This part carries the idler axle of a toothed belt and lets us tension the belt. There are two in each machine, 80 a year.

Datum is the idler's axis where it meets the face of a welded steel bracket. The bracket has two M6 threads on the belt's line, 38 ahead of the axis and 38 behind it. The axle stands square to the bracket, has a 25 mm foot with an M8 thread in its end, and will be cut to suit your part. The belt's middle runs 55.5 from the bracket's face.

Each belt run is tensioned to 350 N, so the axle is pulled backward with 700 N. It must shift at least 3 mm either way. An M5 jack screw pushes forward from a lug 61 behind the axis, 4.8 off the bracket's face. The place is dry but wiped with cleaner.

A flat plate sliding on the bracket does the whole job. I cut it by laser from 9.53 mm 304 plate, 110 x 40 mm, then drill and countersink it in a jig.

Two slots, 7 mm wide and lying along the belt, fit over the M6 screws and give 4 mm of travel each way. The axle's M8 screw comes from the bracket side. Its head has to be sunk flush, or the plate couldn't lie flat and slide. The countersink takes about 4.5 mm of the thickness and leaves 5 mm under it.

The belt pulls 700 N at 55.5 mm, a moment of 39 N m that tries to tip the plate. With the plate reaching 55 mm from the axis, the far M6 screw sits 93 mm from the tipping edge and sees about 420 N. The jack screw meets the middle of the plate's end face, so it pushes without lifting. Moved fully back, the plate still clears the lug by 2 mm.

The model, in build123d:

```python
"""Tensioner."""

from build123d import *

RIGHT = (1, 0, 0)
BACK = (0, 1, 0)
DOWN = (0, 0, -1)
MEDIUM = 9.53
CLEAR = {3: 3.4, 4: 4.5, 5: 5.5, 6: 6.6, 8: 9, 10: 11, 12: 13.5, 16: 16.5, 22: 22.3}
TENSIONER_L = 110
TENSIONER_SCREW = 38
TENSION_TRAVEL = 8


def aim(point, way, across=None):
    """A place whose z axis points along way."""
    return Location(Plane(tuple(point), x_dir=across or (BACK if abs(Vector(way).X) > 0.9 else RIGHT), z_dir=way))


def drill(points, way, d, depth):
    """Holes into the face that looks along way."""
    with Locations(*[aim(p, way) for p in points]):
        Cylinder(d / 2, depth, align=(Align.CENTER, Align.CENTER, Align.MAX), mode=Mode.SUBTRACT)


def sink(points, way, d, mouth):
    with Locations(*[aim(p, way) for p in points]):
        Cone(d / 2, mouth / 2, (mouth - d) / 2, align=(Align.CENTER, Align.CENTER, Align.MAX), mode=Mode.SUBTRACT)


def countersink(points, way, m, depth):
    """For an ISO 10642 head."""
    drill(points, way, CLEAR[m], depth)
    sink(points, way, CLEAR[m], 2.24 * m)


with BuildPart() as plate:
    with BuildSketch():
        RectangleRounded(TENSIONER_L, 40, 6)
        with GridLocations(2 * TENSIONER_SCREW, 0, 2, 1):
            SlotCenterToCenter(TENSION_TRAVEL, 7, mode=Mode.SUBTRACT)
    extrude(amount=MEDIUM)
    countersink([(0, 0, 0)], DOWN, 8, MEDIUM)

result = plate.part
```
